- Rear part of the shell over a walking robot's foot. It is knocked against steps and kerbs, and must come off without taking the ankle apart.
- Datum: heel at floor level; x forward, z up.
- Foot plate: z = 37 to 47, 98.9 mm wide, rear corners of 36.5 mm radius. M3 threads in its sides at x = 41 and 71, z = 42.5.
- The sole lies below z = 37.
- The toe cover begins at x = 92, where the shell is 106 mm wide and 87 mm high.
- The ankle's opening in the shell's top, 70 mm wide with 10 mm corners, begins at x = 88, so its rear end lies in this cover.
- A post 40 mm wide comes up through the shell at x = 70 to 92.
- Two rod eyes, 29 mm in diameter, swing at x = 81, z = 103, y = ±34.
- 40 a year, two per robot.

The post is the obstacle, because its top carries the rods. So the cover's opening for it is a slot 43 mm wide that runs out at the front edge, and the cover slides on from behind. Behind the post the slot keeps 9 mm of room, with a small notch beyond.

The wall is 3.5 mm in the upright sides (3.3 mm beside the plate), 3.1 mm in the sloping band above them and 2.6 to 2.8 mm in the top. The sides are what meets the kerbs; their thickness stands up to them and lets the four M3 heads sit in 8 mm recesses with 1.8 mm left beneath them. The sides are upright to 62 mm and fit closely round the plate; the top slopes from about 69 mm at the heel's edge to 87 mm at the seam, under the rod eyes, which come down to 88.5 mm.

Beside the plate the inside is 99.4 mm wide, 0.25 mm clear of the plate on each side. Powder printing holds about ±0.3 mm, so at 99 mm, the width further up, a cover could come out 0.2 mm narrower than the plate; at 99.4 mm the narrowest still has 0.1 mm on each side. The wider part runs up to z = 48, 1 mm above the plate, so that its ledge doesn't catch there.

PA12 powder printing makes the rounded shell and its recesses in one piece, without a mould.

CAD program (CadQuery, mm):

```python
"""Heel cover."""

import math
import cadquery as cq

CLEAR = {2: 2.4, 2.5: 2.9, 3: 3.4, 4: 4.5, 5: 5.5, 6: 6.6, 8: 9}
HEEL_EYE = (-56, 22)  # from the ankle pivot
POST_HALF = 20
FOOT_L, FOOT_W, FOOT_R, ANKLE_X = 300, 106, 40, 137
SOLE_T = 37
FOOT_PLATE_T = 10
FOOT_WALL = 3.5
PLATE_PLAY = (0.2, 1)  # beside the plate the wall is so much thinner, up to so far above it: a printed cover may come out narrow
FOOT_BLEND = 4
FOOT_SEAM, FOOT_SCREWS = 92, (41, 71)
FOOT_TOP = [(-4, 66), (25, 77), (60, 84), (110, 88), (150, 83), (190, 69), (225, 63), (265, 60), (304, 57)]
FOOT_CREASE = [(0, 62), (85, 62), (135, 55), (195, 49), (300, 49)]
HEEL_NOTCH = (8, 12)  # in the heel cover behind the post: length, width
SEAM = 0.4
FAR = 700
COVER_GRIP = 2  # under the head of a cover screw, less the play beside the plate


def footprint(inset=0, z=0):
    x0, x1, y1 = inset, FOOT_L - inset, FOOT_W / 2 - inset
    u0, u1, v1 = FOOT_R, FOOT_L - FOOT_R, FOOT_W / 2 - FOOT_R
    return (
        cq.Workplane("XY", origin=(0, 0, z))
        .moveTo(u0, -y1)
        .lineTo(u1, -y1)
        .tangentArcPoint((x1, -v1), relative=False)
        .lineTo(x1, v1)
        .tangentArcPoint((u1, y1), relative=False)
        .lineTo(u0, y1)
        .tangentArcPoint((x0, v1), relative=False)
        .lineTo(x0, -v1)
        .tangentArcPoint((u0, -y1), relative=False)
        .close()
    )


def foot_skin(wall):
    """Upright sides, a sloping band above the crease, and the instep."""
    def crease(x):
        (x0, z0), (x1, z1) = next(pair for pair in zip(FOOT_CREASE, FOOT_CREASE[1:]) if pair[1][0] >= x - 0.01)
        return z0 + (z1 - z0) * (x - x0) / (x1 - x0)

    rim, bands = footprint(wall).val(), []
    for z in (30, 92):
        points = []
        for k in range(48):
            p = rim.positionAt((k + 0.3) / 48)
            core = cq.Vector(
                min(max(p.x, FOOT_R), FOOT_L - FOOT_R),
                min(max(p.y, FOOT_R - FOOT_W / 2), FOOT_W / 2 - FOOT_R),
                0,
            )
            out = (p - core).normalized()
            points.append(p + out * (0.55 * (crease(p.x) - z)) + cq.Vector(0, 0, z))
        spline = cq.Edge.makeSpline(points, periodic=True, parameters=list(range(49)))
        bands.append(cq.Wire.assembleEdges([spline]))

    side = (
        cq.Workplane("XZ", origin=(0, FOOT_W, 0))
        .spline([(x, z - 0.8 * wall) for x, z in FOOT_TOP])
        .lineTo(FOOT_TOP[-1][0], 0)
        .lineTo(FOOT_TOP[0][0], 0)
        .close()
        .extrude(2 * FOOT_W)
    )
    bottom = SOLE_T + 0.3 - wall
    return (
        footprint(wall, bottom)
        .extrude(90 - bottom)
        .intersect(cq.Workplane(obj=cq.Solid.makeLoft(bands, True)))
        .intersect(side)
    )


def opening(x0, x1, width, r):
    """A cutter with rounded corners, from z = 60 up."""
    return (
        cq.Workplane("XY", origin=((x0 + x1) / 2, 0, 60))
        .rect(x1 - x0, width)
        .extrude(FAR - 60)
        .edges("|Z")
        .fillet(r)
    )


def screw_cut(diameter, z0, z1):
    """Cylinders at the seats of one side, from z0 to z1 outward."""
    return (
        cq.Workplane("XZ", origin=(0, FOOT_WALL - FOOT_W / 2, SOLE_T + FOOT_PLATE_T / 2 + 0.5))
        .workplane(offset=z0)
        .pushPoints([(x, 0) for x in FOOT_SCREWS])
        .circle(diameter / 2)
        .extrude(z1 - z0)
    )


back = ANKLE_X + HEEL_EYE[0] - 20

heel_half = (
    cq.Workplane("XY")
    .box(FAR, 2 * FAR, 2 * FAR, centered=(False, True, True))
    .translate((FOOT_SEAM - SEAM / 2 - FAR, 0, 0))
)
cover = (
    foot_skin(0)
    .intersect(heel_half)
    .faces(">Z")
    .edges()
    .filter(lambda edge: abs(edge.positionAt(0.5).x - FOOT_SEAM) > SEAM)
    .fillet(FOOT_BLEND)
)
cover = (
    cover.cut(foot_skin(FOOT_WALL))
    .cut(footprint(FOOT_WALL - PLATE_PLAY[0], SOLE_T).extrude(FOOT_PLATE_T + PLATE_PLAY[1]))
    .cut(opening(FOOT_SEAM - 4, 190, 70, 10))
    .cut(opening(back, 120, 2 * (POST_HALF + 1.5), 2))
    .cut(opening(back - HEEL_NOTCH[0], 120, HEEL_NOTCH[1], 2))
)
for cutter in (screw_cut(CLEAR[3], -1, FOOT_WALL), screw_cut(8, COVER_GRIP, 10)):
    cover = cover.cut(cutter).cut(cutter.mirror("XZ"))

result = cover
```
